- Frame round a spray tank's filler mouth; the hinged lid closes on it. 2,400 a year.
- Datum: centre of the mouth, on the tank's outer face, z outward.
- Tank: mouth 150 x 76 mm, corners R18. Six M4 threads at (0, ±47) and (±79, ±36), whose 9 mm heads stand 1 mm proud. A 3 mm foam gasket lies between, to be squeezed to 2.
- Lid: 206 x 126 mm, corners R30, its rim at z 16.6 when shut. It carries two lugs, 4 mm thick, at y ±24, for a 3 mm pin at x -109, z 19.6.
- A 5 mm foam ring seals the lid, squeezed by over a third; it pushes back with about 120 N.
- The lid's catch is a loop at x 103 whose bar must hook under something at z 5, within 15 mm of width.
- Pesticides, fertiliser, sun.

The seal decides this piece: if the rim bows between the screws, the foam opens. I use glass-filled polypropylene, which resists the chemicals and is stiffer than the plain grade. It must be a black, UV-stabilised grade, as the sun makes polypropylene brittle without it. I make the collar a channel turned upside down: an outer wall and a throat, each 2.5 mm, under one top face, with rounded inner corners.

The top lies at z 13.5, which leaves the foam 3.1 mm of its 5. A 2 mm step on top holds the ring in place.

Six bosses stand directly on the heads of the threads. They reach 1 mm below the collar's underside and so hold the gasket at 2 mm, however hard the screws are turned. The throat keeps the mouth's full 150 x 76 mm.

Two hinge lugs stand just outside the lid's, drilled 2.9 mm to grip the pin. Opposite, a ledge 14 mm wide reaches 1.2 mm into the loop; its upper side slopes, so the loop rides over it and snaps under.

The part in build123d (millimetres):

```python
"""Lid collar."""

from math import radians, tan
from build123d import *

Y = Vector(0, 1, 0)
Z = Vector(0, 0, 1)
CUT = Mode.SUBTRACT


def point(place, x=0, y=0, z=0):
    return (place * Pos(x, y, z)).position


def way(place, direction):
    return point(place, *direction) - place.position


def aim(at, z):
    return Location(Plane(at, z_dir=z))


def grid(xs, ys, z=0):
    return [Pos(x, y, z) for x in xs for y in ys]


def both(size):
    return (-size, size)


PITCH = {2.5: 0.45, 3: 0.5, 4: 0.7, 5: 0.8, 6: 1, 8: 1.25, 10: 1.5}
DRAFT, SKIN = 1, 2.5  # draft and wall of the mouldings
LID_L, LID_W, LID_R, MOUTH_L, MOUTH_W, MOUTH_R, COLLAR_H = 206, 126, 30, 150, 76, 18, 11.5
COLLAR_GAP = 2
LID_GAP = 3.1
COLLAR_SCREWS = grid([0], both(47)) + grid(both(79), both(36))
LID_Z = COLLAR_GAP + COLLAR_H + LID_GAP
LID_PIN = 3
LID_HINGE = (-LID_L / 2 - 6, 0, LID_Z + 3)
FOOT_T = 3
INSERT_HEAD = 1


def xy(z=0):
    return Plane.XY.offset(z)


def xz(y=0):
    return Plane.XZ.offset(-y)


def outline(corners, r=0):
    """A polygon; a third number at a corner is its radius."""
    flat = [tuple(c[:2]) for c in corners]
    if sum(a[0] * b[1] - a[1] * b[0] for a, b in zip(flat, flat[1:] + flat[:1])) < 0:
        flat.reverse()
    with BuildSketch() as s:
        Polygon(*flat, align=None)
        for c in corners:
            if radius := c[2] if len(c) > 2 else r:
                fillet(s.vertices().sort_by_distance((c[0], c[1], 0))[0], radius)
    return s.sketch


def span(x0, y0, x1, y1, r=0):
    return outline([(x0, y0), (x1, y0), (x1, y1), (x0, y1)], r)


def oblong(w, h, r=0):
    return span(-w / 2, -h / 2, w / 2, h / 2, r)


def along_y(sketch, y0, y1, mode=Mode.ADD, taper=0):
    return pulled(xz(y0), sketch, y0 - y1, mode, taper)


def along_z(sketch, z0, z1, mode=Mode.ADD, taper=0):
    return pulled(xy(z0), sketch, z1 - z0, mode, taper)


def pulled(plane, sketch, amount, mode=Mode.ADD, taper=0):
    """Extrudes a sketch from a plane; with taper it narrows on its way."""
    faces = [f if amount > 0 else -f for f in (plane * sketch).faces()]
    return extrude(faces, abs(amount), taper=taper, mode=mode)


def turned(profile, place=Pos(), mode=Mode.ADD):
    """Revolves (radius, z) corners about the z axis of a place."""
    return revolve(place * (Plane.XZ * outline(profile)), Axis(place.position, way(place, Z)), mode=mode)


def rod(place, d, z0, z1, mode=Mode.ADD, taper=0):
    end = d / 2 - abs(z1 - z0) * tan(radians(taper))
    return turned([(0, z0), (d / 2, z0), (end, z1), (0, z1)], place, mode)


def hole(place, d, depth, kind="drill", blind=False, lead=0):
    """A hole down the -z of a place: drilled, reamed or tapped; lead is the chamfer at its mouth."""
    return dict(place=place, d=d, depth=depth, kind=kind, blind=blind, lead=lead)


def drill(holes):
    with BuildPart(mode=CUT) as tools:
        for h in holes:
            r, deep = h["d"] / 2, h["depth"]
            profile = [(0, 0), *([(r + h["lead"], 0)] if h["lead"] else []), (r, -h["lead"]), (r, -deep)]
            if h["blind"] and h["kind"] == "tap":
                r -= PITCH[h["d"]] / 2
                profile += [(r, -deep), (r, -(deep := deep + 3 * PITCH[h["d"]]))]
            turned([*profile, (0, -deep - 0.6 * r * h["blind"])], h["place"])
    add(tools.part, mode=CUT)


def mouth(grow=0):
    return oblong(MOUTH_L + 2 * grow, MOUTH_W + 2 * grow, MOUTH_R + grow)


SEAL_RIM, GASKET_RIM, SEAL_SEAT, SEAL_HOLE = ((LID_L - 2 * step, LID_W - 2 * step, LID_R - step) for step in (1.5, 3, 9, 9.5))
LUG_Y, LUG_T = 24, 4
CATCH_X = LID_L / 2
CATCH_Z = 5
LEDGE_HALF = 7
LEDGE_OVER = 1.2


def collar_moulding():
    top = COLLAR_GAP + COLLAR_H
    with BuildPart() as p:
        along_z(oblong(*SEAL_RIM), COLLAR_GAP, top, taper=DRAFT)
        along_z(oblong(*SEAL_SEAT), top, top + 2)
        along_z(oblong(LID_L - 8, LID_W - 8, LID_R - 4), COLLAR_GAP, top - 2, CUT, DRAFT)
        along_z(mouth(SKIN + 0.3), top, COLLAR_GAP, taper=DRAFT)
        along_z(mouth(0.3), top + 3, COLLAR_GAP, CUT, DRAFT)
        for s in COLLAR_SCREWS:
            rod(s, 14, top - 1, COLLAR_GAP, taper=DRAFT)
            rod(s, 9, COLLAR_GAP, INSERT_HEAD, taper=DRAFT)
            rod(s, 9.4, top + 3, INSERT_HEAD + FOOT_T, CUT, DRAFT)
            rod(s, 4.5, 0, top, CUT)
        fillet(p.edges().filter_by_position(Axis.Z, top - 2.01, top - 1.99), SKIN / 2)  # where walls and bosses meet the top
        for y in both(LUG_Y + LUG_T + 0.8):  # hinge lugs
            with BuildPart():
                along_z(span(LID_HINGE[0] - 4.5, y - LUG_T / 2 - 0.3, -LID_L / 2 + 4, y + LUG_T / 2 + 0.3), COLLAR_GAP, LID_HINGE[2] + 4, taper=DRAFT)
                along_z(span(LID_HINGE[0] + 4, -50, 0, 50), top, 50, CUT, -DRAFT)
        tip = CATCH_X + LEDGE_OVER
        along_y(outline([(CATCH_X - 3, CATCH_Z), (tip, CATCH_Z), (tip - 0.1, CATCH_Z + 0.7), (CATCH_X - 2, CATCH_Z + 5), (CATCH_X - 3, CATCH_Z + 5)]), *both(LEDGE_HALF))  # ledge for the lid's catch
    return p.part


def lid_pin_holes(d, half):
    return [hole(Pos(*LID_HINGE) * aim((0, s * (half + 1), 0), Y * s), d, LUG_T + 2) for s in both(1)]


def collar_holes():
    return lid_pin_holes(LID_PIN - 0.1, LUG_Y + 1.5 * LUG_T + 0.8)


with BuildPart() as p:
    add(collar_moulding())
    drill(collar_holes())

result = p.part
```
